When a robot cleaner stops, dust must not slide back out of its bin. We want something that closes the inlet by itself and opens as soon as the fan starts.

The inlet comes up through a flat-topped chimney. Measured backward from the front edge of its opening, the opening ends at 5.2 mm and the chimney at 6.8 mm. The opening is 44 mm wide and the chimney 47 mm. In front of the opening is a flat ledge 4.6 mm deep, at the same height, ending at the bin's wall. Behind and beside the chimney is free space; the lid is 8.5 mm above.

The fan makes about 400 Pa with everything shut, and most of that is needed elsewhere. Sand, hair and crumbs pass through at 7 m/s. 200,000 a year.

A hinge would clog with hair, so the flap is one piece of thin rubber that bends. It is 49 x 12 mm, stuck to the front ledge along a strip about 3.8 mm deep. The free part covers the opening and reaches about 1 mm past the chimney at the rear and sides, so it closes even if it is stuck on slightly askew.

Thickness decides how it opens. At 0.3 mm, natural rubber of 2 MPa stiffness and 8.2 mm free length lifts about 6 mm with 50 Pa under all of it, by p x L⁴ / (8 x E x I). At 1 mm it would be 37 times stiffer and need some 1,850 Pa, more than the fan has. Lifted by 50 degrees, its edge stands 6.3 mm up, clear of the lid.

It is die-cut from sheet, with 1 mm corners.

The part in CadQuery (millimetres):

```python
"""Inlet flap. It lies shut on the chimney, stuck down along its front edge; 50 Pa of suction lift it.

The middle of its underside is at the origin, 1.7 mm behind the front edge of the opening; its front points to -y."""

import cadquery as cq

FLAP = (49, 12)
FLAP_T = 0.3

result = cq.Workplane("XY").rect(*FLAP).extrude(FLAP_T).edges("|Z").fillet(1)
```
